A gripper's piston runs in this part, which also bolts the gripper to a loader's arm. From its rear face as datum, the arm's plate offers a 20 mm pilot bore open behind, three M5 screws on a 54 mm circle at 90°, 210° and 330°, and a step for flats 59 mm apart at 0° and 180°; in front, 45 mm away, a housing enters with a 39.95 mm spigot 7 mm long, a 4 mm dowel at 210° and M5 threads at 30°, 150° and 270° on the same circle. The piston and its bumpers are 20.5 mm long and travel 7.5 mm, air at up to 7 bar enters on the axis through an R1/8 fitting, coolant wets the outside, and the yearly need is 300.

A cup turned from 6061-T6 needs no separate end cap and so has one joint fewer to seal. The 40 mm bore is 35 mm deep: 20.5 for the piston, 7.5 for the stroke and 7 for the spigot. A tapered lead-in lets the seals pass its edge.

The screws set the wall, not the pressure. They run the full length inside a 65 mm outside diameter, with 4.25 mm between hole and bore and 1 mm outside the counterbores. Even that 4.25 mm sees only 0.7 × 20 / 4.25 = 3.3 MPa.

The 10 mm floor and the 5 mm pilot boss together hold the port's thread. A 1.2 mm hole through the remaining web throttles the air, whatever the valve does. The boss has a 1 mm blend at its root, on which a sharp-edged pilot bore would hold the rear face up to 1 mm off the arm's plate. The plate's designer is therefore asked for a 1.2 mm chamfer at 45° on that bore's front edge, which starts 0.2 mm outside the blend and lets the faces meet. The flats and bolt holes are milled, and the piece is anodised.

CAD program (CadQuery, mm):

```python
"""Cylinder."""

import math
import cadquery as cq

DRILL_POINT = 140
EDGE = 0.5                      # chamfer of turned edges and lead-ins
BREAK = 0.3                     # chamfer round the outside of the open end
LEAD_L, LEAD_R = 1.5, 0.5       # lead-in that a seal passes
M5_CLEAR = 5.5
M5_CBORE = 9
PORT_D, PORT_DRILL = 9.73, 8.6              # Rp1/8 to ISO 7-1, which takes R1/8 fittings
PORT_THREAD = 10                            # the standard's 7.4 of full thread, and the tap's lead
PORT_DEEP = 13.5
THROTTLE_D = 1.2                            # a fixed throttle behind the port spares the bumpers and the gripper's jaws, however the valve is set
CYL_D, CYL_L, FLATS = 65, 45, 59
BOSS_D, BOSS_L, BOSS_BLEND = 20, 5, 1       # the blend needs a 1.2 chamfer on the arm's pilot bore
BOLT_CIRCLE = 54
SCREW_ANGLES = (30, 150, 270)               # from +X toward +Z
MOUNT_ANGLES = (90, 210, 330)
CYL_CBORE_DEEP = 5.3
BORE, FLOOR = 40, 10
MOUNT_HOLE = (5, 4.2, 10, 14, 5.6)                                      # for the loader's arm, thread and depth
REAR_PORT = (PORT_D, PORT_DRILL, PORT_THREAD, PORT_DEEP, 10.4)
DOWEL_D = 4
DOWEL_ANGLE = 210
DOWEL_SLIP = (DOWEL_D + 0.02, 3.8, 7, 9, 4.8)                           # in the cylinder


def on_circle(angles):
    """X and Z of holes on the bolt circle."""
    return [(BOLT_CIRCLE / 2 * math.cos(math.radians(a)), BOLT_CIRCLE / 2 * math.sin(math.radians(a))) for a in angles]


def point_length(d):
    return d / 2 / math.tan(math.radians(DRILL_POINT / 2))


def stepped(d, drill, length, deep, mouth):
    """A countersunk and drilled hole, widened to d over length, down Z to the drill's tip."""
    points = [
        (0, 0),
        (mouth / 2, 0),
        (d / 2, (d - mouth) / 2),
        (d / 2, -length),
        (drill / 2, -length),
        (drill / 2, point_length(drill) - deep),
        (0, -deep),
    ]
    return cq.Workplane("XZ").polyline(points).close().revolve(360, (0, 0, 0), (0, 1, 0))


def tapped(d, drill, thread, deep, mouth):
    """A countersunk, drilled and tapped hole, down Z."""
    return stepped(d, drill, thread, deep, mouth)


def reamed(d, drill, length, deep, mouth):
    """A countersunk, drilled and reamed hole, down Z."""
    return stepped(d, drill, length, deep, mouth)


def cylinder_outside():
    """Radius and Y from the boss to the open end."""
    r, b = CYL_D / 2, BOSS_D / 2
    return [(b - EDGE, -BOSS_L), (b, EDGE - BOSS_L), (b, 0), (r - EDGE, 0), (r, EDGE), (r, CYL_L - BREAK), (r - BREAK, CYL_L)]


def cylinder_inside():
    """Radius and Y from the open end to the floor."""
    r = BORE / 2
    return [(r + LEAD_R, CYL_L), (r, CYL_L - LEAD_L), (r, FLOOR)]


cylinder = (
    cq.Workplane("XY")
    .polyline([(0, -BOSS_L), *cylinder_outside(), *cylinder_inside(), (0, FLOOR)])
    .close()
    .revolve(360, (0, 0, 0), (0, 1, 0))
    .edges("%CIRCLE")
    .filter(lambda e: abs(e.Center().y) < 1e-4 and e.radius() < BOSS_D / 2 + 0.1)
    .fillet(BOSS_BLEND)
    .intersect(cq.Workplane("XY").box(FLATS, 3 * CYL_L, 2 * CYL_D))
)
cylinder = (
    cylinder.copyWorkplane(cq.Workplane("XZ"))
    .pushPoints(on_circle(SCREW_ANGLES))
    .cboreHole(M5_CLEAR, M5_CBORE, CYL_CBORE_DEEP)
)
for x, z in on_circle(MOUNT_ANGLES):
    cylinder = cylinder.cut(tapped(*MOUNT_HOLE).rotate((0, 0, 0), (1, 0, 0), 90).translate((x, 0, z)))
cylinder = (
    cylinder.cut(tapped(*REAR_PORT).rotate((0, 0, 0), (1, 0, 0), 90).translate((0, -BOSS_L, 0)))
    .copyWorkplane(cq.Workplane("XZ", origin=(0, -BOSS_L, 0)))
    .pushPoints([(0, 0)])
    .hole(THROTTLE_D)
)
for x, z in on_circle([DOWEL_ANGLE]):
    cylinder = cylinder.cut(reamed(*DOWEL_SLIP).rotate((0, 0, 0), (1, 0, 0), -90).translate((x, CYL_L, z)))

result = cylinder
```
